A block of filled PTFE guides a slowly turning stem at the mouth of a 150 °C oil bath. PTFE creeps under a screw, so the screw would soon be loose. This part takes the clamping force in its place.

- The block is 30 high and stands on a steel deck. It has a hole of 8.1 diameter for each screw.
- An M4 screw passes down the hole into a nut in the deck.
- Under its head lies a washer with a 4.3 bore and an outside diameter of 12.
- The screw clamps with up to 3,000 N.
- Hot oil vapour and drips reach the part.
- Each machine has four such screws: 160 parts a year.

The force has to go from washer to deck without passing through the plastic. A plain tube as long as the block is high, 30, does that: the washer lands on steel and still covers the PTFE round it.

Standard 8 × 1.5 tube fits the 8.1 hole and leaves a 5 mm bore, half a millimetre clear of the screw all round. Its section is π/4 × (8² − 5²) = 30.6 mm², so 3,000 N gives 98 MPa, about half the yield of 304. Stainless steel also stands up to the hot, oily air without a coating that would alter the fit.

The tube is sawn to length. The length is the one size that matters: a short sleeve would put the load back on the PTFE.

CAD program (FreeCAD, mm):

```python
"""Guide sleeve."""

import FreeCAD as App
import Part
from FreeCAD import Vector

GUIDE_H = 30
LINER_D, LINER_WALL = 8, 1.5  # outside diameter and wall: the screw clamps on steel, since PTFE creeps

outside = Part.makeCylinder(LINER_D / 2, GUIDE_H)
bore = Part.makeCylinder(LINER_D / 2 - LINER_WALL, GUIDE_H)
spacer = outside.cut(bore)

result = spacer
Part.show(result)
```
